Joins a launch ramp's rail, cross tie and leg at a trestle, while a carriage runs over it. Datum: the rail's axis.

- Rails of 30 mm end 26 mm apart here; a 26 mm sleeve bridges the gap.
- Tie: 16 mm bar, 50 mm below, ending 4.5 mm inward of the axis, with a 4 mm cross hole 12 mm inward.
- Leg: 20 mm tube, splayed 20° outward, its top centred 10 mm outward and 52 mm below.
- At the front trestle a 3 mm dowel, 17 mm below, enters 6 mm along the rail.
- The carriage leaves an 18 mm gap under the rail and reaches 36 mm down. Its rollers use the rail's surface to within 31° of straight down.
- Loads: 1,480 N compression along the rail. At one trestle the tie pulls 740 N along the ramp and twists with 5 N m.
- Outdoors; 600 a year.

Everything that holds tie and leg has to lie under the carriage, so the piece becomes a ring, a narrow neck and a boss. I mill it from 6061-T6 as one 26 mm thick profile, which fills the gap between the rails.

- **Ring:** 30 mm outside, flush with the rails, and 26.2 mm inside for the sleeve. Its 168 mm² carry 1,480 N at 9 MPa.
- **Neck:** 10 mm wide, so 4 mm stay free on each side. The tie's pull alone bends it with 740 × 33 / 732 = 33 MPa at the dowel's hole. The 4.5 mm fillets end 29° from straight down, clear of the rollers.
- **Boss:** starts 39 mm down, 3 mm under the carriage. Its sockets are 0.1 mm wider than tie and leg, for glue, with about 3 mm of wall.

A 3.98 mm cross hole grips the pin that takes the tie's twist. The dowel's hole is 3.5 mm wide for play, and every knuckle has it, so one shape serves all trestles.

The part in FreeCAD (millimetres):

```python
"""Knuckle."""

import math
import FreeCAD as App
import Part
from FreeCAD import Vector


def sin(a):
    return math.sin(math.radians(a))


def cos(a):
    return math.cos(math.radians(a))


def tan(a):
    return math.tan(math.radians(a))


GLUE, SLIP = 0.1, 0.2  # play for a bond line and for a sliding fit
PRESS = 0.02
RAIL_D = 30
SLEEVE_D = 26
KNUCKLE_T, NECK_W, KNUCKLE_TOP, KNUCKLE_R = 26, 10, -39, 4.5
TIE_D = 16
TIE_Z = -50
TIE_FACE, TIE_END = -20, -4  # mouth and floor of the tie's socket, from the rail's axis
TIE_PIN, TIE_PIN_AT = 4, -12  # a cross pin clocks each knuckle on its tie, and takes the tie's twist
KNUCKLE_BORE = SLEEVE_D + SLIP
LEG_D = 20
LEG_SPLAY = 20
LEG_SOCKET = 24
LEG_TOP = (10, -52)  # outward and up from the rail's axis
HEAD_PIN_AT = 17
HEAD_PIN_HOLE = 3.5


def rod(d, start, end):
    way = end - start
    return Part.makeCylinder(d / 2, way.Length, start, way)


def drilled(d, at, along, depth):
    """A blind hole with the point of its drill."""
    way = Vector(along).normalize()
    end = at + way * depth
    return rod(d, at, end).fuse(Part.makeCone(d / 2, 0, d / 2 / tan(59), end, way))


def outline(points):
    """A face from corners (x, y, radius)."""
    corners = [Vector(x, y, 0) for x, y, r in points]
    arcs = []
    for i, (x, y, r) in enumerate(points):
        corner = corners[i]
        back = (corners[i - 1] - corner).normalize()
        ahead = (corners[(i + 1) % len(corners)] - corner).normalize()
        half = back.getAngle(ahead) / 2
        reach = r / math.tan(half)
        middle = corner + (back + ahead).normalize() * (r / math.sin(half) - r)
        arcs.append((corner + back * reach, middle, corner + ahead * reach))
    edges = []
    for i, arc in enumerate(arcs):
        edges.append(Part.Arc(*arc).toShape())
        edges.append(Part.LineSegment(arc[2], arcs[(i + 1) % len(arcs)][0]).toShape())
    return Part.Face(Part.Wire(edges))


LEG_WAY = Vector(sin(LEG_SPLAY), -cos(LEG_SPLAY), 0)
LEG_MOUTH = Vector(LEG_TOP[0], LEG_TOP[1], 0) + LEG_WAY * LEG_SOCKET


def knuckle_body():
    """The ring round the rail's sleeve, a neck that the carriage's shoes pass, and the boss for tie and leg."""
    across = Vector(cos(LEG_SPLAY), sin(LEG_SPLAY), 0) * (LEG_D / 2 + 3)
    outer, inner, low = LEG_MOUTH + across, LEG_MOUTH - across, TIE_Z - TIE_D / 2 - 3
    face = outline([(TIE_FACE, KNUCKLE_TOP, 2), (outer.x - (KNUCKLE_TOP - outer.y) * tan(LEG_SPLAY), KNUCKLE_TOP, 4), (outer.x, outer.y, 1),
                    (inner.x, inner.y, 1), (inner.x - (low - inner.y) * tan(LEG_SPLAY), low, KNUCKLE_R), (TIE_FACE, low, 2)])
    face.translate(Vector(0, 0, -KNUCKLE_T / 2))
    boss = face.extrude(Vector(0, 0, KNUCKLE_T))
    neck = Part.makeBox(NECK_W, -KNUCKLE_TOP + 1, KNUCKLE_T, Vector(-NECK_W / 2, KNUCKLE_TOP - 1, -KNUCKLE_T / 2))
    ring = Part.makeCylinder(RAIL_D / 2, KNUCKLE_T, Vector(0, 0, -KNUCKLE_T / 2))
    body = boss.multiFuse([neck, ring]).removeSplitter()
    corners = [e for e in body.Edges
               if e.BoundBox.ZLength > KNUCKLE_T / 2 and abs(abs(e.CenterOfMass.x) - NECK_W / 2) < 0.01]
    return body.makeFillet(KNUCKLE_R, corners)


part = knuckle_body()
part = part.cut(Part.makeCylinder(KNUCKLE_BORE / 2, KNUCKLE_T, Vector(0, 0, -KNUCKLE_T / 2)))
part = part.cut(rod(TIE_PIN - PRESS, Vector(TIE_PIN_AT, TIE_Z, -KNUCKLE_T), Vector(TIE_PIN_AT, TIE_Z, KNUCKLE_T)))
part = part.cut(rod(HEAD_PIN_HOLE, Vector(0, -HEAD_PIN_AT, -KNUCKLE_T), Vector(0, -HEAD_PIN_AT, KNUCKLE_T)))
part = part.cut(drilled(TIE_D + GLUE, Vector(TIE_FACE, TIE_Z, 0), Vector(1, 0, 0), TIE_END - TIE_FACE))
part = part.cut(drilled(LEG_D + GLUE, LEG_MOUTH, LEG_WAY * -1, LEG_SOCKET))

result = part.removeSplitter()
Part.show(result)
```
